- 200,000 a year, for a vibrating toy beetle; tools have no moving cores.
- It closes the chassis at z=0 and carries the shell. Datum: cell centre, x forward, mm.
- Chassis rim: half width 4.9 from x=-11.3 to 25.75, 3.8 at 31.15. Posts 7.4×9.8 rise to z=1.5, contacts to z=3.5.
- Leg rails under the joint: y=±6.3, 2 wide, x=-1.8 to 23.3, in open lugs reaching y=±8.5.
- Cell 11.6×5.4 on edge; 0.55 wires leave the contacts forward at z=2.7.
- Motor 6×10 on z=0, x=15.75–25.75; weight sweeps R1.9 to x=29.25.
- Switch x=7.3–14.3, top z=-2.5, pins within 2.3 of its middle.
- Screw point: M1.6, x=-8.6, z=0.3. Its nut, 3.2 across flats, sits round it in a chassis pocket open at the joint, top z=-0.1, and must be kept in.
- Shell inside, oval: z=5.5, 8.8, 7.8 and half width 5.7, 9.6, 8.4 at x=-8.6, 9, 18.5; pegs 1.5×2.5 at the last two.
- Feeler plug, x=31.8–34.6, must not drop below z=1.1.
- Load: 50 N from above.

This part is a lid, a clamp and a saddle for the shell. It is injection moulded in ABS with 1.1 mm walls and parts at the joint face, so one core forms every vault.

The vaults follow what they cover. A drum of radius 5.95 clears the cell by 0.15. A barrel of 3.05 leaves 0.05 for adhesive round the motor, and it narrows to 2.5 round the weight, 0.6 clear of its sweep.

A flat flange reaches out to y=±8.5. It closes the lugs over the leg rails and backs the roots of the legs, so the shake reaches them through rigid plastic.

Two stops hang 0.1 above the ends of the switch, clear of its pins. A small cap covers the screw point, and a lip runs forward to x=33.7 under the feeler plug.

Three cross ribs rise to the shell's inside, less 0.05 for the bond, and spread the 50 N. Two sockets of 1.7 mm take its pegs.

The part in CadQuery (millimetres):

```python
"""Upper housing."""

import math
import cadquery as cq

RIM_HEIGHT = 10.9  # above the floor
SINK = 0.5  # the oval sections are centred this far under the rim, which gives them draft
WING_ROOM = [(1.1, 0.4), (1.6, 1.7), (3, 3.8), (5.6, 5.8), (9.3, 7.5), (13, 8.6), (18, 9.4), (23, 9.6), (28, 9.4), (33, 8.3), (36, 7.2), (37.8, 5.2)]
WING_ROOM_TALL = 0.82
HEAD_X = 47.2
MOTOR_D = 6
MOTOR_L = 10
WEIGHT_L = 3
WEIGHT_GAP = 0.5
SWITCH_L = 7
SWITCH_H = 3.5
UNIT_X, SPLIT_HEIGHT = 14, 9.5  # its place in the toy
WALL = 1.1
DRAFT = 1
RIB_DRAFT = 0.6
FIT, BOND, SLIP = 0.15, 0.05, 0.1  # room beside a bought part, a bond line, and room at a face that locates
LEAD_IN = 0.3
HALF = 4.9
DEPTH = 7.1
TAIL_X = -11.3
CORNER_R = 3
FLOOR_Z = WALL - DEPTH
WELL_R = 5.95
WELL_HALF = 3
POST_L = 7.4
SWITCH_X = WELL_R + FIT + WALL + SLIP + SWITCH_L / 2
MOTOR_BACK = SWITCH_X + SWITCH_L / 2 + SLIP + WALL + FIT + SLIP
MOTOR_FRONT = MOTOR_BACK + MOTOR_L
CRADLE_R = MOTOR_D / 2 + BOND  # the can is bedded in adhesive, so that it can neither rattle nor turn
CHAMBER_R, END_ROOM = 2.5, 0.8  # round the weight
NOSE_X = MOTOR_FRONT + WEIGHT_GAP + WEIGHT_L + END_ROOM + WALL
NOSE_HALF = 3.8
NOSE_R = 1.6
STOP_W = 2
STOP_L = 2
STOP_LAP = 0.7
SOCKET_D = 1.7
SHELL_PEG_X = (9, 18.5)
TUNNEL_HALF, TUNNEL_H, BAY_H, VAULT_R = 4.1, 3.4, 3.8, 0.5  # room for wires and contacts
LIP_W, LIP_X = 4.4, HEAD_X - UNIT_X + 0.5  # shuts the plug of the antennae in the head
SCREW_X = -8.6
TIP_ROOM = 0.8
SCREW_WAY_D = 1.9
SEATS = [(SCREW_X, 4.6), *((x, 6.6) for x in SHELL_PEG_X)]  # cross ribs that the shell is bonded on, (x, half width)
LEGS_A_SIDE, LEG_PITCH, FIRST_LEG_X, LEG_Y = 6, 4.5, -0.5, 6.3
RAIL_W = 2
RAIL_END = 1.3
STIRRUP_L = 1.7
STIRRUP_OUT = 8.5
LEG_X = [FIRST_LEG_X + k * LEG_PITCH for k in range(LEGS_A_SIDE)]
STIRRUP_X = [x + LEG_PITCH / 2 for x in LEG_X[:-1]]


def dome(outline, tall, rows=18):
    """A body along x with oval sections: outline gives their half width, tall their height over it."""
    line = cq.Edge.makeSpline([cq.Vector(x, y, 0) for x, y in outline])
    sections = [
        cq.Workplane("YZ", origin=(p.x, 0, -SINK)).ellipse(p.y, tall * p.y).val()
        for p in line.positions([k / rows for k in range(rows + 1)])
    ]
    return cq.Workplane(obj=cq.Solid.makeLoft(sections))


def on_top(body, x, y):
    """The height of a body's upper face over (x, y)."""
    line = cq.Edge.makeLine(cq.Vector(x, y, 0), cq.Vector(x, y, RIM_HEIGHT))
    return max(v.Z for v in line.intersect(body.val()).Vertices())


def mirrored_plate(corners):
    """A plate as thick as the wall, from the corners of its +y side."""
    points = [(x, -y) for x, y in corners] + corners[::-1]
    return cq.Workplane("XY").polyline(points).close().extrude(WALL)


def hull_plate():
    """Plate with the outline of the drive unit at its split."""
    return (
        mirrored_plate([(TAIL_X, HALF), (MOTOR_FRONT, HALF), (NOSE_X, NOSE_HALF)])
        .edges("|Z and <X").fillet(CORNER_R)
        .edges("|Z and >X").fillet(NOSE_R)
    )


def vault(rear, front, half, height, wall):
    """A square room along x with its top edges rounded; with wall, the body round it."""
    return (
        cq.Workplane("XY", origin=((rear + front) / 2, 0, 0))
        .rect(front - rear + 2 * wall, 2 * (half + wall))
        .extrude(height + wall, taper=DRAFT)
        .faces(">Z").edges("|X").fillet(VAULT_R + wall)
    )


def hood(wall=0):
    """The vaults of the upper housing; without wall, the room inside them."""
    half, radius, nose = WELL_HALF + wall, WELL_R + wall, NOSE_X - WALL + wall
    crown = half + radius * math.tan(math.radians(DRAFT))
    back, barrel, chamber = MOTOR_BACK - FIT, CRADLE_R + wall, CHAMBER_R + wall

    # Bay that fits over the posts and the contacts, and tunnel over the switch and the wires.
    bay = vault(-POST_L / 2 - SLIP, POST_L / 2 + SLIP, HALF + SLIP, BAY_H, wall)
    tunnel = vault(0, MOTOR_BACK, TUNNEL_HALF, TUNNEL_H, wall)

    # Drum over the cell.
    drum = (
        cq.Sketch()
        .polygon([(0, -crown), (radius, -half), (radius, half), (0, crown), (0, -crown)])
        .vertices(">X").fillet(VAULT_R + wall)
    )
    drum = cq.Workplane("XY").placeSketch(drum).revolve(180, (0, 0, 0), (0, -1, 0))

    # Barrel that holds the motor and closes round the weight.
    profile = (
        cq.Sketch()
        .polygon([
            (back, 0), (nose, 0), (nose, chamber), (MOTOR_FRONT + FIT + wall, chamber),
            (MOTOR_FRONT + FIT + wall / 2, barrel), (back, barrel), (back, 0),
        ])
        .vertices(">XY").fillet(VAULT_R + wall)
    )
    motor_room = cq.Workplane("XY").placeSketch(profile).revolve(180, (0, 0, 0), (1, 0, 0))
    return bay.union(tunnel).union(drum).union(motor_room)


def make_upper_housing():
    """Bonded on the chassis, it shuts in motor, switch, contacts, nut and leg saddles, and carries the shell."""
    rear, front, edge = LEG_X[0] - RAIL_END, LEG_X[-1] + RAIL_END, LEG_Y + RAIL_W / 2
    wide = edge - HALF
    under_shell = dome(WING_ROOM, WING_ROOM_TALL).translate((-UNIT_X, 0, RIM_HEIGHT - SPLIT_HEIGHT - BOND))
    top = under_shell.val().BoundingBox().zmax + WALL
    slope = math.tan(math.radians(RIB_DRAFT))

    # The flange backs the roots of the legs and lies on the stirrups.
    flange = mirrored_plate([
        (rear - wide, HALF), (rear, edge), (STIRRUP_X[0] - STIRRUP_L / 2, STIRRUP_OUT),
        (STIRRUP_X[-1] + STIRRUP_L / 2, STIRRUP_OUT), (front, edge), (front + wide, HALF),
    ])
    lip = (
        cq.Workplane("XY", origin=((MOTOR_FRONT + LIP_X) / 2, 0, 0))
        .rect(LIP_X - MOTOR_FRONT, LIP_W)
        .extrude(WALL)
        .edges("|Z").fillet(NOSE_R)
    )
    housing = hull_plate().union(flange).union(lip).union(hood(WALL))

    # Cap over the point of the door screw.
    screw = cq.Workplane("XY", origin=(SCREW_X, 0, 0))
    housing = (
        housing
        .union(screw.circle(SCREW_WAY_D / 2 + WALL).extrude(TIP_ROOM + WALL))
        .cut(screw.circle(SCREW_WAY_D / 2).extrude(TIP_ROOM))
    )

    # Three seats and two sockets rise to the inside of the shell.
    supports = cq.Workplane("XY")
    spread = 2 * (top - WALL) * slope
    for x, half in SEATS:
        supports = supports.union(
            cq.Workplane("XY", origin=(x, 0, WALL))
            .rect(WALL + spread, 2 * half + spread)
            .extrude(top - WALL, taper=RIB_DRAFT)
        )
    for x in SHELL_PEG_X:
        supports = supports.union(
            cq.Workplane("XY", origin=(x, 0, TUNNEL_H))
            .circle(SOCKET_D / 2 + WALL + (top - TUNNEL_H) * slope)
            .extrude(top - TUNNEL_H, taper=RIB_DRAFT)
        )
    housing = housing.union(supports.intersect(under_shell)).cut(hood())
    for x in SHELL_PEG_X:
        socket = cq.Solid.makeCone(
            SOCKET_D / 2, SOCKET_D / 2 + top * slope, top, cq.Vector(x, 0, TUNNEL_H + WALL)
        )
        mouth = cq.Solid.makeCone(
            SOCKET_D / 2 - LEAD_IN, SOCKET_D / 2 + 4 * LEAD_IN, 5 * LEAD_IN,
            cq.Vector(x, 0, on_top(under_shell, x, 0) - 2.5 * LEAD_IN),
        )
        housing = housing.cut(cq.Workplane(obj=socket)).cut(cq.Workplane(obj=mouth))

    # Two stops back the ends of the switch, clear of its pins and of the tallest case; the rear one also stops the cell.
    stops = (
        cq.Workplane(cq.Plane(origin=(SWITCH_X, 0, TUNNEL_H), xDir=(1, 0, 0), normal=(0, 0, -1)))
        .rarray(SWITCH_L - 2 * STOP_LAP + STOP_L, 1, 2, 1)
        .rect(STOP_L, STOP_W)
        .extrude(TUNNEL_H - (FLOOR_Z + SWITCH_H + SLIP), taper=RIB_DRAFT)
        .edges("|X and <Z").chamfer(LEAD_IN / 2)
    )
    return housing.union(stops)


result = make_upper_housing()
```
